We need the short rail that closes one end of a dining table's frame, 300 a year. It stands between two legs 740 mm apart, with its outer face and top edge flush with theirs.

Taking the top edge and mid-length as datum:

- Each leg has two 8 mm dowel holes, 16 mm deep, 20 and 60 mm down, 10 mm in from the outer face.
- A block 50 x 40 mm and 80 mm high is glued inside each end, level with the top edge. Its two 4 mm screws come in 345 mm from the middle, 12 and 68 mm down.
- The tabletop's end stands on the top edge through two feet, 90 mm either side of the middle. Together they can press with 600 N.

Chair arms pass 102 mm below the top edge. The owner lifts a loose leaf out over this rail, so hands and wood brush against it.

The blocks are 80 mm high, so an 80 mm deep rail backs them fully and leaves 22 mm above the chair arms.

Bending is mild. With 300 N on each foot, 280 mm from the leg, the moment is 84 N·m. A section 20 x 80 mm has a modulus of 21,300 mm³, which gives 3.9 N/mm² in the middle, where there are no holes. That is low for oak.

The 20 mm thickness also centres the 8 mm dowels and leaves 5 mm of wood behind the 15 mm deep screw pilots, so the outer face stays whole.

All long edges are rounded to 1.5 mm, which is kinder to hands and to the leaf passing over. The rail is sawn square from moulded oak, drilled in a jig at both ends and oiled. The dowel holes are 16 mm deep, to take half of a 30 mm dowel with 1 mm to spare.

The part in CadQuery (millimetres):

```python
"""End apron. The origin is at mid-length and mid-height, on the inner face; the top edge is at z = 40."""

import cadquery as cq

WIDTH = 900
LEG = 80
APRON_T, APRON_H, APRON_R = 20, 80, 1.5
END_L = WIDTH - 2 * LEG
BLOCK_L = 50
BLOCK_SCREW_Z = (-28, 28)
BLOCK_PILOT = 2.8
DOWEL_D, DOWEL_L, DOWEL_Z = 8, 30, (-20, 20)
DOWEL_DEPTH = DOWEL_L / 2 + 1
PILOT_DEPTH = 15

rail = (
    cq.Workplane("XY")
    .box(END_L, APRON_T, APRON_H, centered=(True, False, True))
    .edges("|X")
    .fillet(APRON_R)
)

for end in ("<X", ">X"):
    rail = (
        rail.faces(end)
        .workplane(origin=(0, APRON_T / 2, 0))
        .pushPoints([(0, z) for z in DOWEL_Z])
        .hole(DOWEL_D, DOWEL_DEPTH)
    )

rail = (
    rail.faces("<Y")
    .workplane(origin=(0, 0, 0))
    .pushPoints([(end * (END_L - BLOCK_L) / 2, z) for end in (-1, 1) for z in BLOCK_SCREW_Z])
    .hole(BLOCK_PILOT, PILOT_DEPTH)
)

result = rail
```
